On each side of a small portal mill, two guide blocks carry a gantry plate, and this part joins them. The plate comes on last, from outside, and hides the blocks.

Datum: the point midway between the blocks, on the rail's centre line.

- Blocks at ±45 mm along the rail, each with four M4 threads, 5 mm deep, on a 26 mm square.
- The plate's inner face is 15 mm from the blocks' faces; about 1 mm of that is kept for shims.
- The plate's M6 screws arrive at (±45, 0) and (0, ±12) mm, and enter by 9.5 mm. It has slip holes for 4 mm dowels at (±17, 0).
- A fixed ledge lies 28 mm above the centre line.
- Worst load on one side: 150 N down and 12 N m of pitching.
- Chips and spray. 400 a year.

With 1 mm left for shims, the part has to be 14 mm thick. I mill it from 6061 flat bar, faced on both sides, because its two faces set how the plate stands.

All holes are made from the plate's side, in one set-up. The eight M4 screws sink 6 mm, which puts their heads 2 mm below the face, and 8 mm remains under them, so a 12 mm screw uses 4 of the block's 5 mm of thread. The M6 holes are tapped right through and give the plate's screws their full 9.5 mm. Two 4 mm dowels sit tight here, and the plate hangs on them while it is screwed on.

The outline is 150 x 40 mm, 8 mm clear of the ledge. Pitching puts 12 N m / 0.09 m = 133 N on a block, and the weight adds 75 N. Shared by four screws, that is 52 N each.

The part in CadQuery (millimetres):

```python
"""Block adapter. Screwed to two Y blocks; the gantry plate goes onto its dowels, at -y."""

import cadquery as cq

SIDES = (-1, 1)
CLEARANCE = {3: 3.4, 4: 4.5, 5: 5.5, 6: 6.6, 8: 9}
COUNTERBORE = {3: 6.5, 4: 8, 5: 10, 6: 11}
DOWEL_D = 4
DOWEL_DEPTH = 5.5
DOWEL_DRILL = 3.8
DOWEL_MOUTH = 4.8
BLOCK_PITCH = 26
BLOCK_SINK = 6  # counterbore for a block screw
Y_RAIL_Z = 970
Y_BLOCKS = (170, 260)
ADAPTER_T = 14
ADAPTER_L = 150
ADAPTER_H = 40
ADAPTER_X = sum(Y_BLOCKS) / 2
ADAPTER_SCREWS = [(x, Y_RAIL_Z) for x in Y_BLOCKS] + [(ADAPTER_X, Y_RAIL_Z + s * 12) for s in SIDES]
ADAPTER_DOWELS = [(ADAPTER_X + s * 17, Y_RAIL_Z) for s in SIDES]


def dowelled(part, points, in_edge=False, d=DOWEL_D):
    """In a face it is drilled 1 mm deeper than it is reamed; in an edge it is reamed to the bottom."""
    reamed, depth = DOWEL_DEPTH + in_edge, DOWEL_DEPTH + 1
    return (
        part.pushPoints(points)
        .cskHole(d, DOWEL_MOUTH, 90, depth=reamed)
        .pushPoints(points)
        .hole(DOWEL_DRILL, depth)
    )


BLOCK_HOLES = [(a * BLOCK_PITCH / 2, b * BLOCK_PITCH / 2) for a in SIDES for b in SIDES]
Y_BLOCK_HOLES = [(x + a, Y_RAIL_Z + b) for x in Y_BLOCKS for a, b in BLOCK_HOLES]


def on(points):
    return [(x - ADAPTER_X, z - Y_RAIL_Z) for x, z in points]


adapter = (
    cq.Workplane("XY")
    .box(ADAPTER_L, ADAPTER_T, ADAPTER_H)
    .edges("|Y")
    .fillet(3)
    .faces("<Y")
    .workplane()
    .pushPoints(on(Y_BLOCK_HOLES))
    .cboreHole(CLEARANCE[4], COUNTERBORE[4], BLOCK_SINK)
    .pushPoints(on(ADAPTER_SCREWS))
    .hole(6)
)
adapter = dowelled(adapter, on(ADAPTER_DOWELS))

result = adapter
```
